One shaft joins a coupling, a cord spool and an encoder. Measure from the middle of the spool stand, with the motor on the minus side.

- Coupling hub: 8 mm bore, from -30 to -20, set screw at -25.
- Two 608 bearings (8 mm bore, 7 mm wide), inner faces at -10.85 and +10.85. The shaft must stop each from moving inward; outward, the lip of its cheek stops it, with 0.05 mm of play.
- Spool: 10 mm bore, 21 mm long, centred, with two set screws at +7, 90 degrees apart.
- Encoder disc: 6 mm bore, seated at +18.5, set screw at +30.1. Its cover is closed at +33.8.

It passes 1.9 N m from coupling to spool, and the cord pulls sideways with 135 N. The encoder reads 1,000 lines a turn, so nothing may slip or run out. Bearings and spool must come apart again. Three a year.

The bores shrink outward from the spool, so a stepped shaft takes every part from its own end. It is turned from 303 stainless, 62 mm long, with both bearing seats cut in one chucking so they share an axis.

The middle is 9.98 mm and ends in shoulders at plus and minus 10.85 mm, against which the bearings stop. Their seats are 8.008 mm, a light press. The coupling's end is 7.98 mm and starts at -29.5, just inside its hub. The encoder's end is 5.98 mm from a shoulder at +18.5 to +32.5, short of the cover.

Four milled flats, each 0.5 mm deep, give the set screws a face to drive on and keep their burrs out of the bores. The fourth lies under the spool's second screw, a quarter turn from the other three, from +4.5 to +9.5. On the round, that screw's point would raise a burr, and the spool has only 0.02 mm of play to pass over it, so it could jam when it has to come off.

At the coupling the flat leaves a 7.5 mm circle, where 1.9 N m makes about 23 MPa, so plain 303 is ample.

The part in build123d (millimetres):

```python
"""Spool shaft."""

from build123d import *

LEAD_IN = 0.3
SLIP = 0.02
OUTPUT_D = 8
FLAT = 0.5
COUPLING_L = 30
COUPLING_HUB = 10
COUPLING_X = -35
CHEEK_T = 8
BLOCK_W = 22
SPOOL_BEARING = (8, 22, 7)  # 608
SPOOL_BORE = 10
SPOOL_SCREW_X, SCREW_FLAT_L = 7, 5  # the spool's two set screws, and the length of the flat under the second
ENCODER_BORE = 6
CHEEK_X = BLOCK_W / 2 + CHEEK_T
SHAFT_SEAT = SPOOL_BEARING[0] + 0.008
SHOULDER_X = BLOCK_W / 2 - 0.15
SHAFT_START, DISC_SHOULDER = COUPLING_X + COUPLING_L / 2 - COUPLING_HUB + 0.5, -0.5
SHAFT_STEPS = ((OUTPUT_D - SLIP, -CHEEK_X), (SHAFT_SEAT, -SHOULDER_X), (SPOOL_BORE - SLIP, SHOULDER_X),
               (SHAFT_SEAT, CHEEK_X + DISC_SHOULDER), (ENCODER_BORE - SLIP, CHEEK_X + 13.5))


def turned(*outline):
    """The half section of a round piece, as r and z."""
    with BuildSketch(Plane.XZ) as section:
        Polygon(*outline, align=None)
    return section.sketch.faces()[0]


def stepped(start, *steps):
    """The half section of a shaft that begins at z = start; each step is its diameter and where it ends."""
    starts = [start, *(end for _, end in steps)]
    return turned((0, start), *(p for (d, end), z in zip(steps, starts) for p in ((d / 2, z), (d / 2, end))), (0, starts[-1]))


def rims(part, d, z=None, axis=Axis.Z):
    """The round edges of diameter d, at z along the axis if that is given."""
    edges = part.edges().filter_by(GeomType.CIRCLE).filter_by(lambda e: abs(2 * e.radius - d) < 0.005)
    return edges if z is None else edges.filter_by(lambda e: abs(e.arc_center.dot(axis.direction) - z) < 0.005)


def shaft_flats():
    """For the coupling, the spool and the encoder: height above the axis, from z, to z."""
    ends = [end for _, end in SHAFT_STEPS]
    return ((OUTPUT_D / 2 - FLAT, SHAFT_START, ends[0] - 1), (SPOOL_BORE / 2 - FLAT, ends[1], ends[2]), (ENCODER_BORE / 2 - FLAT, CHEEK_X, ends[4]))


with BuildPart() as shaft:
    revolve(stepped(SHAFT_START, *SHAFT_STEPS), Axis.Z)
    chamfer(rims(shaft, SHAFT_STEPS[0][0], SHAFT_START) + [e for d, end in SHAFT_STEPS[2:] for e in rims(shaft, d, end)], LEAD_IN)
    for height, start, end in shaft_flats():
        with Locations((0, height, start)):
            Box(SPOOL_BORE, SPOOL_BORE, end - start, align=(Align.CENTER, Align.MIN, Align.MIN), mode=Mode.SUBTRACT)
    with Locations((SPOOL_BORE / 2 - FLAT, 0, SPOOL_SCREW_X)):  # for the spool's second screw, a quarter turn from the first
        Box(SPOOL_BORE, SPOOL_BORE, SCREW_FLAT_L, align=(Align.MIN, Align.CENTER, Align.CENTER), mode=Mode.SUBTRACT)

result = shaft.part
```
